Closes the chamber of a small gas valve, guides its stem and carries its solenoid. Datum: base deck, z = 0, stem axis.

- Base: M3 threads at x and y ±8.5, 8 deep. A 14.6 mm metal C-ring in the base's 14.8 mm gland needs a flat face.
- Bellows, 8 mm outside, welded in at z = 0.8; the stem's 4.8 mm shoulder stops there too.
- Stem: 3.45 mm guide, top at z = 10.6. Spring, 5.2 mm outside, from z = 4 to 9, under a 6 mm clip, 0.6 thick, pushed on from +y with a fork.
- Solenoid: 25 mm across, on a 0.3 mm shim, its face at z = 15.3. Its nose is 11.95 x 4 mm with a 90° groove centred on z = 12.8. It must be drawn onto the shim from the sides against 60 N, and come off without opening the gas.

Room 27 x 27 mm. CHF3 at 4 bar absolute; 4,000 a year.

The lower face is wetted and takes the bellows weld, so I use 316L, milled from bar, with the face lapped and electropolished. Stem and solenoid must line up, so the 3.5 mm guide and the 12 mm bore above it are cut in one set-up.

The block is 25 x 25 x 15 mm. An 8.05 x 0.8 mm recess locates the bellows. The guide land is 3.2 mm long, and from z = 4 upward the 12 mm bore holds spring, clip and solenoid nose. An 8 mm hole through the +y wall at z = 9.3 lets the clip and its fork in.

The solenoid overhangs the four bolts, so their 6 mm counterbores go down to z = 10 and the 3 mm heads sit below its face. Two opposed M3 holes lie at z = 12.5, 0.3 mm below the groove's centre. Cone-point screws there press on the lower flank and pull the solenoid down.

The model, in CadQuery:

```python
"""Bonnet."""

import cadquery as cq

CLEAR = {2: 2.2, 2.5: 2.7, 3: 3.4, 4: 4.5}
BREAK = 0.3
BLOCK_R = 2
BELLOWS_D = 8
BELLOWS_TOP = 0.8
BONNET_W, BONNET_H, BONNET_BOLTS, BONNET_GRIP, BOLT_SEAT_D = 25, 15, (17, 17), 10, 6
GUIDE_D = 3.5
GUIDE_TOP = 4
GUIDE_PLAY = 0.05
RETURN_L = 5
CLIP_T = 0.6
CLIP_WAY_D = 8  # the clip and its fork go in through the bonnet's rear wall
PILOT_D = 12
COIL_SCREW_Z = 12.5
CLIP_Z = GUIDE_TOP + RETURN_L


def corners(size, y=0):
    """The four places of a bolt pattern, going round."""
    return [(i * size[0] / 2, y + j * size[1] / 2) for i, j in ((1, 1), (-1, 1), (-1, -1), (1, -1))]


coil_screw = (
    cq.Workplane("YZ", origin=(0, 0, COIL_SCREW_Z))
    .circle(3 / 2)
    .extrude(BONNET_W / 2, both=True)
)
clip_way = (
    cq.Workplane("XZ", origin=(0, 0, CLIP_Z + CLIP_T / 2))
    .circle(CLIP_WAY_D / 2)
    .extrude(-BONNET_W / 2)
)

bonnet = (
    cq.Workplane("XY")
    .box(BONNET_W, BONNET_W, BONNET_H, centered=(True, True, False))
    .edges("|Z")
    .fillet(BLOCK_R)
    .faces(">Z")
    .workplane()
    .hole(GUIDE_D)
    .faces("<Z")
    .workplane()
    .hole(BELLOWS_D + GUIDE_PLAY, BELLOWS_TOP)
    .faces(">Z")
    .workplane()
    .hole(PILOT_D, BONNET_H - GUIDE_TOP)
    .faces(">Z")
    .edges("%CIRCLE")
    .edges(cq.selectors.RadiusNthSelector(-1))
    .chamfer(BREAK)
    .faces(">Z")
    .workplane()
    .pushPoints(corners(BONNET_BOLTS))
    .cboreHole(CLEAR[3], BOLT_SEAT_D, BONNET_H - BONNET_GRIP)
    .cut(coil_screw)
    .cut(clip_way)
)

result = bonnet
```
